- Anchors two strips in the end cover of a slit-tube cylinder: a sealing belt below and a steel dust band above. Datum: the cover's outer face y = 0; heights z over the cylinder's base.
- It goes into a slot 18 mm wide, with its roof at z = 45.6 and corners of 2.9 mm radius. The floor is a cylinder of 15.95 mm radius about z = 23. The slot is 32 mm long.
- The belt lies on that floor, 11 mm wide. Its middle is at z = 40.8, between two ribs 3.6 mm apart that rise to z = 43.2 and are 6.2 mm wide over their beads.
- The band, 12.7 by 0.15 mm, lies above and begins at y = 16.
- M3 set screws press from the roof: two at y = 23, 4 mm off the middle, and one on the middle at y = 7.5. At 0.1 N m each gives about 170 N.
- The belt pulls inward; dust should stay out.
- 2,400 a year.

The screws must grip the band without crushing the belt, so the clamp is an arch. Its two legs stand on the slot's metal floor beside the belt, and a 1.6 mm plate spans the ribs. The band lies on top at z = 45.0, under its two screws.

The belt is held by a 2 mm tongue that reaches down between the ribs. Five teeth, 0.4 mm high and 4 mm apart, bite into its middle.

A tab on the outer face, 17 mm wide and 1.6 mm thick, overlaps the slot above and below. It takes the belt's pull and covers the opening, except for about 0.5 mm at each side.

The body is 14.2 mm wide and 29 mm long, with a bevelled nose that slips under the band and over the belt. This shape would need several milling set-ups; in acetal it comes from one mould, parted under the plate.

CAD program (CadQuery, mm):

```python
"""Belt clamp. An arch that stands astride the belt on the floor of the cover's slot, so that the screws' force goes into metal. The band is clamped on its top, z = 0.
The teeth of its tongue bite into the belt, and its tab shuts the slot and takes the belt's pull."""

import cadquery as cq

AXIS_Z = 23
GROOVE_Z = 44.5
SLIT_TOP_W = 6.5
CHAMFER_W = 11
BOSS_D = 31.9
SLOT_W, SLOT_Z, SLOT_R = 18, 45.6, 2.9  # way for belt, band and clamp
DRAFT = 1
BELT_BODY_Z = 40.8
BACKING_T = 0.5
TAB_W, TAB_T, TAB_Z = 17, 1.6, (37.5, 46.5)
CLAMP_W, CLAMP_L, CLAMP_T, CLAMP_NOSE, TONGUE_W = 14.2, 29, 1.6, (3, 0.9), 2
TOOTH_H, TOOTH_PITCH, TEETH = 0.4, 4, 5  # bite into the belt
BAND_Z = GROOVE_Z + BACKING_T


def both_sides(points):
    """A half section and its mirror image, in the order that closes it."""
    return points + [(-u, v) for u, v in points[::-1]]


def belt_slot(y, length):
    """The way through the end cover: its floor is round, BOSS_D across, about z = AXIS_Z."""
    plane = cq.Workplane("XZ", origin=(0, y, 0))
    boss = plane.center(0, AXIS_Z).circle(BOSS_D / 2).extrude(-length)
    return (
        plane.center(0, (SLOT_Z + AXIS_Z) / 2)
        .rect(SLOT_W, SLOT_Z - AXIS_Z)
        .extrude(-length)
        .cut(boss)
        .edges("|Y")
        .fillet(SLOT_R)
    )


plate, tongue, floor = -CLAMP_T, BELT_BODY_Z - BAND_Z, TAB_Z[0] - BAND_Z
nose, drop = CLAMP_NOSE
leg = [(SLIT_TOP_W / 2, plate), (CHAMFER_W / 2 + 0.4, floor), (CLAMP_W / 2 - 0.1, floor), (CLAMP_W / 2, plate)]

clamp = (
    cq.Workplane("XZ", origin=(0, -0.5, 0))
    .polyline(both_sides([*leg, (CLAMP_W / 2, 0)]))
    .close()
    .extrude(-(CLAMP_L + 0.5))
    .intersect(belt_slot(-0.5, CLAMP_L + 0.5).translate((0, 0, -BAND_Z)))
)

# The nose leads in under the band and over the belt
for lead in (
    [(CLAMP_L - nose, 0), (CLAMP_L, -drop), (CLAMP_L, 0)],
    [(CLAMP_L, plate), (CLAMP_L - 1, floor), (CLAMP_L, floor)],
):
    clamp = clamp.cut(cq.Workplane("YZ").polyline(lead).close().extrude(CLAMP_W, both=True))

tab = cq.Sketch().rect(TAB_W, TAB_T).vertices().fillet(0.4)
for height in (TAB_Z[1] - BAND_Z - plate, floor - plate):
    clamp = clamp.union(
        cq.Workplane("XY", origin=(0, -TAB_T / 2, plate)).placeSketch(tab).extrude(height, taper=DRAFT)
    )

clamp = clamp.union(
    cq.Workplane("XY", origin=(0, CLAMP_L / 2, plate))
    .slot2D(CLAMP_L - 4, TONGUE_W, 90)
    .extrude(tongue - plate, taper=DRAFT)
)

for i in range(TEETH):
    y = CLAMP_L / 2 + (i - (TEETH - 1) / 2) * TOOTH_PITCH
    clamp = clamp.union(
        cq.Workplane("YZ", origin=(0, y, tongue))
        .polyline(both_sides([(0.2, -TOOTH_H), (0.2 + TOOTH_H, 0)]))
        .close()
        .extrude(TONGUE_W / 2 - 0.1, both=True)
    )

result = clamp
```
